An upright electric motor drives a propeller that pushes sea water down through a deck. The part wanted here seats the motor and surrounds the propeller. Heights are from the motor's flange face, downward.

- Motor: flange IEC 132 B5, spigot 230 mm and 4 mm high, four M12 studs on a 265 mm circle; with its rotor it weighs about 100 kg and turns with 49 N m.
- Propeller: 216 mm across, from 122 to 182 mm down. Its gap must stay near 2 mm all round.
- A 15 mm support plate, bored 233 mm, has its top 15 mm down.
- The deck, with a 220 mm hole, lies 195 mm down; a gasket squeezed to 5 mm seals against it.
- Water enters from all sides between plate and propeller.
- Two a year, in sea water.

The 2 mm gap decides how this is made. A welded flange would pull the bore off the motor's axis, so seat and bore are turned from one piece of thick 6061-T6 tube, in line with each other. The recess is 230.05 mm wide and 5 mm deep, which centres the spigot and leaves it clear at the bottom.

The 300 x 15 mm flange rests on the support plate, so motor weight and torque go straight into that plate. The barrel below can then be light: bore 220 mm and wall 6 mm. With the flange the piece is 190 mm long.

Four milled windows, 130 x 86 mm, let the water in. They begin 2 mm under the support plate and end 4 mm above the propeller, so the blades run in an unbroken ring. Their area of 0.044 m² exceeds the bore's 0.038. The corners have 11 mm radii, which a milling cutter leaves anyway.

CAD program (CadQuery, mm):

```python
"""Throat."""

import cadquery as cq

CLEAR = {3: 3.4, 5: 5.5, 6: 6.6, 8: 9, 10: 11, 12: 13.5, 16: 17.5, 20: 22}  # clearance holes, ISO 273

ROOF_Z = 1665
PUMP_FACE = 1860
PUMP_SPIGOT = 230
PUMP_BOLTS = (265, 4, 45)  # pitch circle diameter, count, start angle
THROAT_D, THROAT_T, THROAT_FLANGE, THROAT_WINDOW, THROAT_WINDOW_Z = 220, 6, (300, 15), (130, 86, 11), -75
THROAT_OUT = THROAT_D + 2 * THROAT_T
THROAT_H = PUMP_FACE - ROOF_Z - 5

# flange and tube
piece = (
    cq.Workplane("XY")
    .circle(THROAT_FLANGE[0] / 2)
    .extrude(-THROAT_FLANGE[1])
    .faces("<Z")
    .edges()
    .chamfer(0.5)
    .union(cq.Workplane("XY").circle(THROAT_OUT / 2).extrude(-THROAT_H))
)

# bore, with a recess for the pump spigot
piece = piece.faces(">Z").workplane(origin=(0, 0, 0)).cboreHole(THROAT_D, PUMP_SPIGOT + 0.05, 5)
piece = piece.faces("|Z").faces(">Z[-2]").edges(cq.selectors.RadiusNthSelector(0)).chamfer(1)
piece = piece.faces(">Z").edges().chamfer(1)

# windows
width, height, radius = THROAT_WINDOW
window = cq.Sketch().rect(width, height).vertices().fillet(radius).reset()
for plane in ("XZ", "YZ"):
    piece = piece.cut(
        cq.Workplane(plane, origin=(0, 0, THROAT_WINDOW_Z)).placeSketch(window).extrude(THROAT_OUT, both=True)
    )

# pump bolts
bolt_circle, bolt_count, bolt_start = PUMP_BOLTS
result = (
    piece.faces(">Z")
    .workplane(origin=(0, 0, 0))
    .polarArray(bolt_circle / 2, bolt_start, 360, bolt_count)
    .hole(CLEAR[12], THROAT_FLANGE[1])
)
```
